An aluminium ankle housing in a prosthetic foot has a slim waist, which this piece fills out and protects. Datum: the ankle pivot, x forward, z up, y from the mid-plane.

- Waist: 34 wide, narrowing to 26 ahead of x 2.5; front face at x 6. Both steps run out into the edges above and below at 3.3 radius.
- Two holes in that face: 5 across, 5.5 deep, at y ±5.5, z 27.
- Lower edge of the recess: z 15.5, curving down at 45 radius ahead of x 0. A round of 3.175 radius fills the corner between it and the waist's sides.
- Upper edge: z 53.5, curving down at 13 radius ahead of x 6.
- Rear edge: from (-33.6, 37.8) to (-25.5, 53.5), where the corner is rounded at 8 radius. Below it the housing's back follows an arc of 32 radius about (-44, 7.5).
- Outside it should run on from its neighbours: 44 wide below, 43 above, front at about x 16 below and above, with a facet on each front corner.
- It goes on from the front, without tools.
- Knocks, water, -15 to 50 °C. Yearly need: 1,500.

A piece that wraps three sides and goes on from the front must bend a little, to get its top edge past the dip in the housing's, and shrug off knocks, so it is moulded in TPU. The mould opens along x. The skin is widest at x -5.5 and the mould parts there, and the inside widens toward the rear for draft.

The outside is lofted through seven levels to meet the housing above and below, with the two corner facets running up it. A gap of 0.15 to 0.45 forms the seam; it widens to about 0.8 where the upper edge dips at the front.

The front wall is about 3 thick and stands well ahead of the waist. Two bosses, 7.5 across, reach back from it to the housing. Each ends in a 5 mm peg with two barbs 0.25 oversize. Bosses and pegs are cored by 2.5, to avoid thick lumps of plastic.

The sides are about 4 thick at their widest and thin to about 1.1 at the rear seam.

At the top of the two front corners, near x 7, z 53, the facets come close to the inside. With the inside's corners at y ±17.15 level with the start of the upper edge's dip, the wall there would be only about 0.5 thick, too little for knocks. They therefore lie 1 further back at every level, which leaves about 1.2. They can't go further: at the top the inside now comes right up to the waist's front corners.

The model, in CadQuery:

```python
"""Housing cover."""

import math
import cadquery as cq

ARM_X, ARM_Z, FORK_R, FORK_HALF = -44, 48, 8.5, 17  # the housing's rear pivot, the radius round it, and half the waist's width
CHEEK_R = 12
ARCH_R = -ARM_X - CHEEK_R
COLLAR_X = -5.5
COLLAR_Z, CHIN_X, CHIN_R = 53.5, 6, 13  # the seam above the cover, which dips at the front
LEDGE_Z, LEDGE_X, LEDGE_R, LEDGE_BLEND_R = 15.5, 0, 45, 3.175  # the seam below it
SEAM_FOOT, SEAM_HEAD, SEAM_R = (-36.5, 32), (-25.5, COLLAR_Z), 8  # the seam behind it
WAIST_X, WAIST_R = 6, 3.3  # front of the core under the cover
FLANK_X = 2.5
PEG_D = 5
PEG_L = 5
PEG_Y = 5.5
PEG_Z = 27
COVER_ROWS = [(10, 22, 23, (12, 22.7), (13.8, 21), 15.7), (16, 20.8, 22.2, (13, 21.9), (15.6, 19.6), 17.2),
              (24, 19, 21.5, (11.6, 20.9), (17.1, 17), 18.3), (32, 18.2, 21.2, (9.3, 20.4), (17.4, 13.8), 18.4),
              (40, 18, 21.1, (7, 20.2), (16.7, 11.3), 18), (48, 18, 21.4, (5, 20.1), (15, 9.9), 17),
              (56, 18, 21.7, (3.5, 20), (13, 9.5), 15.4)]
COVER_BACK_X, COVER_WALL, COVER_GAP = -38, 2.5, 0.15
CORNER_BACK = 1  # the inside's corners lie this much further back, to leave 1.2 of wall behind the tops of the facets
PEG_BOSS_D, PEG_CORE_D, PEG_ROOT_X = 7.5, 2.5, 16.5
BARB = 0.25

FAR = 100  # a cut that goes right through


def on_circle(centre, radius, angle):
    a = math.radians(angle)
    return centre[0] + radius * math.cos(a), centre[1] + radius * math.sin(a)


def barbed(d, length, barb=BARB):
    """(radius, z) up the outside of a soft peg for a hole of d: two barbs, from its tip to its root at z = 0."""
    r, crest, pitch = d / 2, (d + barb) / 2, (length - 1) / 2
    return [(r - 0.5, -length)] + [point for k in (1, 2) for z in [k * pitch - length] for point in ((crest, z - 0.9), (crest, z - 0.3), (r, z))] + [(r, 0)]


def ledge_blend(y, z, radius):
    """The round in the corner between the core's flank at y and the ledge at z, seen from the front."""
    x0, x1 = COVER_BACK_X - 5, FLANK_X + WAIST_R
    return (
        cq.Workplane("YZ", origin=(x0, 0, 0))
        .moveTo(y - 1, z - 2)
        .lineTo(y + radius, z - 2)
        .lineTo(y + radius, z)
        .threePointArc(on_circle((y + radius, z + radius), radius, 225), (y, z + radius))
        .lineTo(y - 1, z + radius)
        .close()
        .extrude(x1 - x0)
    )


def cover_section(row):
    """One level of the housing cover's skin; it is widest at COLLAR_X, where the mould parts."""
    z, back, half, flank, brow, front = row
    widest = (COLLAR_X, half)

    def between(a, b, f):
        return a[0] + (b[0] - a[0]) * f, a[1] + (b[1] - a[1]) * f

    a, b = between(flank, widest, 0.15), between(flank, brow, 0.3)
    c, d = between(flank, brow, 0.7), between(brow, (front, 0), 0.15)
    edges = []
    for way in (-1, 1):
        def at(point):
            return cq.Vector(point[0], way * point[1], z)

        edges += [
            cq.Edge.makeBezier([at((COVER_BACK_X, back)), at((COLLAR_X - 10, half - 0.3)), at(widest)]),
            cq.Edge.makeLine(at(widest), at(a)),
            cq.Edge.makeBezier([at(a), at(flank), at(b)]),
            cq.Edge.makeLine(at(b), at(c)),
            cq.Edge.makeBezier([at(c), at(brow), at(d)]),
        ]
    edges.append(cq.Edge.makeBezier([cq.Vector(d[0], -d[1], z), cq.Vector(2 * front - d[0], 0, z), cq.Vector(d[0], d[1], z)]))
    edges.append(cq.Edge.makeLine(cq.Vector(COVER_BACK_X, -back, z), cq.Vector(COVER_BACK_X, back, z)))
    return cq.Wire.assembleEdges(edges)


def cover_skin():
    return cq.Workplane(obj=cq.Solid.makeLoft([cover_section(row) for row in COVER_ROWS]))


def cover_band():
    """The cover's side view: the recess less a seam, with draft toward the mould's parting."""
    crest = COLLAR_Z - COVER_GAP
    floor = LEDGE_Z + COVER_GAP
    head = (SEAM_HEAD[0] + 0.1, crest - 0.3)
    ledge_centre = (LEDGE_X, floor - LEDGE_R)
    chin_centre = on_circle((CHIN_X - 0.5, crest - 0.2), CHIN_R, -91)
    band = (
        cq.Workplane("XZ")
        .moveTo(COVER_BACK_X - 10, floor + 1)
        .lineTo(LEDGE_X, floor)
        .threePointArc(on_circle(ledge_centre, LEDGE_R, 75), on_circle(ledge_centre, LEDGE_R, 60))
        .lineTo(*on_circle(chin_centre, CHIN_R, 10))
        .threePointArc(on_circle(chin_centre, CHIN_R, 49.5), on_circle(chin_centre, CHIN_R, 89))
        .lineTo(COLLAR_X, crest)
        .lineTo(*head)
        .lineTo(SEAM_FOOT[0] + 0.3, SEAM_FOOT[1])
        .close()
        .extrude(FAR, both=True)
        .edges(cq.selectors.NearestToPointSelector((head[0], 0, head[1])))
        .fillet(SEAM_R)
    )
    arch = (
        cq.Workplane("XZ")
        .center(ARM_X, ARM_Z - FORK_R - ARCH_R)
        .circle(ARCH_R)
        .extrude(FAR, both=True)
    )
    return band.cut(arch)


def cover_room():
    """The inside, which widens toward the back for draft."""
    def level(row):
        z, _, _, _, (x2, y2), front = row
        half, nose = FORK_HALF + COVER_GAP, front - COVER_WALL - 0.6
        corners = [(COVER_BACK_X - 5, half + 0.45), (CHIN_X - CORNER_BACK + (56 - z) / 14, half), (nose, y2 - 3.5)]
        corners = [(x, -y) for x, y in corners] + corners[::-1]
        outline = cq.Wire.makePolygon([cq.Vector(x, y, z) for x, y in corners], close=True)
        face = cq.Face.makeFromWires(outline)
        return face.fillet2D(2, [v for v in face.Vertices() if v.X > COVER_BACK_X]).outerWire()

    rows = [(COVER_ROWS[0][0] - 1, *COVER_ROWS[0][1:]), *COVER_ROWS[1:-1], (COVER_ROWS[-1][0] + 1, *COVER_ROWS[-1][1:])]
    blend = ledge_blend(FORK_HALF + 0.6, LEDGE_Z + 0.4, LEDGE_BLEND_R)
    room = cq.Workplane(obj=cq.Solid.makeLoft([level(row) for row in rows]))
    return room.union(blend).union(blend.mirror("XZ"))


def cover_peg(y):
    boss, core, root = PEG_BOSS_D / 2, PEG_CORE_D / 2, PEG_ROOT_X - WAIST_X
    profile = [(core + 0.2, -PEG_L), *barbed(PEG_D, PEG_L), (boss - 0.3, 0), (boss, root), (0, root), (0, root - 2), (core, root - 2)]
    return (
        cq.Workplane("XY", origin=(WAIST_X, y, PEG_Z))
        .polyline([(z, r) for r, z in profile])
        .close()
        .revolve(360, (0, 0, 0), (1, 0, 0))
    )


def make_housing_cover():
    cover = cover_skin().intersect(cover_band()).cut(cover_room())
    for y in (-PEG_Y, PEG_Y):
        cover = cover.union(cover_peg(y))
    return cover


result = make_housing_cover()
```
